The control board of a small drone needs a guard on top against tools, fingers and broken propeller blades. About the board's centre, four M2 screws stand on a 25.5 mm square, with spacers 4 mm across that hold the guard 4 mm above the board and lock nuts on top. Parts on the board rise to 3.2 mm. Motor leads are soldered into rows of holes 19.4 mm from the centre, along all four sides of that square, and an iron must still reach them from above with the guard in place; cooling air has to get in at the edges. The guard must not conduct. 2,000 a year.

The spacers already give 0.8 mm over the tallest part, so a flat plate is enough and needs no mould. Rigid PVC sheet, 1 mm thick, insulates and weighs under 2 g. It is drilled and routed, because a laser would drive corrosive gas out of PVC.

The solder holes set the size. A 36 mm square ends 18 mm from the centre, 1.4 mm short of the holes' centres, so each motor lead can be resoldered with the cover on. All four edges stay open for air.

The corners are rounded to 5.25 mm, concentric with the screws, which leaves about 4 mm of sheet round each 2.2 mm hole.

The part in FreeCAD (millimetres):

```python
"""Board cover."""

import FreeCAD as App
import Part
from FreeCAD import Vector

M2_CLEAR = 2.2
STACK = 25.5  # flight controller: M2 on a 25.5 mm square
COVER_W, COVER_T = 36, 1

cover = Part.makeBox(COVER_W, COVER_W, COVER_T, Vector(-COVER_W / 2, -COVER_W / 2, 0))
corners = [
    e for e in cover.Edges
    if e.BoundBox.ZLength > COVER_T / 2
]
cover = cover.makeFillet((COVER_W - STACK) / 2, corners)

holes = [
    Part.makeCylinder(M2_CLEAR / 2, COVER_T + 2, Vector(x, y, -1))
    for x in (-STACK / 2, STACK / 2)
    for y in (-STACK / 2, STACK / 2)
]
cover = cover.cut(holes)

result = cover
Part.show(result)
```
